- Job: lines a short strut where it lies in the soft skin of a hanging robot arm, so that the strut can be bonded in and its sawn ends don't cut the skin.
- Strut: round rod, 2 mm across and 10 mm long.
- Seat: a slot 2.4 mm wide and 10.6 mm long, cut through a skin 1 mm thick. The skin is silicone on a stretch knit and is bonded with fresh silicone.
- Load: the strut pushes along its axis on the slot's ends, with 30 N if it alone takes a tendon's whole pull.
- The skin flexes round the strut with every gesture. Light should still pass.
- Indoors, touched by hands.
- Two a year, one in each arm.

Silicone bonds poorly to a bare rod but well to itself, so the cover is silicone on mesh, the same material as the skin. It is a ribbon 0.4 mm thick, about 7.2 mm wide and 11.2 mm long, laser-cut flat. At two a year a cutting die would never pay.

Wrapped round the rod, it covers 355°. The remaining seam is about 0.1 mm wide, and fresh silicone fills it. The inside is 1.92 mm across on a 2 mm rod, so the ribbon sits tight.

The covered strut measures about 2.8 mm, which the 2.4 mm slot grips on both sides. The ribbon runs 0.6 mm past each tip, where the slot leaves only 0.3 mm; its soft ends give way by the rest, and fresh silicone closes them, so soft material lies round the sawn edge. It can't carry 30 N by itself; the knit in the skin must do that.

The model, in CadQuery:

```python
"""Strut cover 10."""

import cadquery as cq

ROD_D = 2
COVER_T, COVER_GRIP, COVER_WRAP, COVER_END = 0.4, 0.04, 355, 0.6  # it is drawn tight; the fresh silicone shuts its seam and its ends, and the tips bear on the slot's ends


def make_cover(length):
    """A ribbon, wrapped round a strut of this length."""
    return (
        cq.Workplane("YZ")
        .center(ROD_D / 2 - COVER_GRIP, 0)
        .rect(COVER_T, length + 2 * COVER_END, centered=(False, True))
        .center(-(ROD_D / 2 - COVER_GRIP), 0)
        .revolve(COVER_WRAP, (0, 0, 0), (0, 1, 0))
    )


result = make_cover(10)
```
